When the driver leaves a transfer cart, its hand-held control hangs on the side wall of the control box. Design what holds it. Datum: the wall's surface, at the middle of the hanging control.

- The control's body is 64 wide and 50 deep. Its head is 84 wide and must stop it from falling through. The lower end tapers by 12 a side over 30.
- It weighs 0.5 kg and is dropped in and pulled out upward, one-handed, with gloves.
- The wall is 3 mm painted steel. A cable gland begins 67 to one side, and the box's front edge lies 73 to the other.
- Nothing may stand more than 70 off the wall, because a cover slides past.
- It must stand a knock from a passing load. 60 a year.

The control has its own head to hang by, so a short open loop is enough. I fold a 30 mm strip of 3 mm S235 into a hat shape and weld its two wings to the wall, which itself closes the loop.

Inside, the loop is 70 wide and 56 deep: 3 mm of play on every side of the body. With the tapered lower end, that lets a gloved hand drop the control in without aiming. The head, at 84, still rests on both sides of the loop when the control is pushed fully to one side.

The front stands 59 off the wall, inside the 70 allowed. Wings of about 25 make the strip 123 wide overall, which fits between gland and front edge.

Cut flat by laser and bent four times, it needs no tool of its own. The open bottom lets dirt fall through.

The part in OpenSCAD (millimetres):

```openscad
// Holster. The origin lies on the wall, at half the strip's height; y points up and z off the wall.

$fn = 96;

BOX_T = 3;
BOX_R = 4;
PENDANT = [64, 50, 200];
HOLSTER_H = 30;
HOLSTER_WING = 25;
HOLSTER_PLAY = 3;

HOLSTER_SIDE = PENDANT[0] / 2 + HOLSTER_PLAY + BOX_T / 2;
HOLSTER_RISE = PENDANT[1] + 2 * HOLSTER_PLAY + BOX_T / 2;
HOLSTER = [
    [-HOLSTER_SIDE - HOLSTER_WING, BOX_T / 2],
    [-HOLSTER_SIDE, BOX_T / 2],
    [-HOLSTER_SIDE, HOLSTER_RISE],
    [HOLSTER_SIDE, HOLSTER_RISE],
    [HOLSTER_SIDE, BOX_T / 2],
    [HOLSTER_SIDE + HOLSTER_WING, BOX_T / 2]
];

// Rounds the outer corners to the radius convex and the inner ones to concave.
module rounded(convex, concave) {
    offset(r = -concave) offset(delta = concave)
        offset(r = convex) offset(delta = -convex)
            children();
}

// The area below the middle line, drawn well past the strip's ends.
module below(points, margin) {
    first = points[0];
    last = points[len(points) - 1];
    polygon(concat(
        [[first[0] - margin, -margin], [first[0] - margin, first[1]]],
        points,
        [[last[0] + margin, last[1]], [last[0] + margin, -margin]]
    ));
}

// The section of a bent strip whose middle line runs through the points.
module folded(points, t, r) {
    margin = 4 * (r + t);
    first = points[0];
    last = points[len(points) - 1];
    intersection() {
        difference() {
            rounded(r + t, r) offset(delta = t / 2) below(points, margin);
            rounded(r, r + t) offset(delta = -t / 2) below(points, margin);
        }
        translate([first[0], -t])
            square([last[0] - first[0], HOLSTER_RISE + 3 * t]);
    }
}

rotate([90, 0, 0])
    linear_extrude(height = HOLSTER_H, center = true)
        folded(HOLSTER, BOX_T, BOX_R);
```
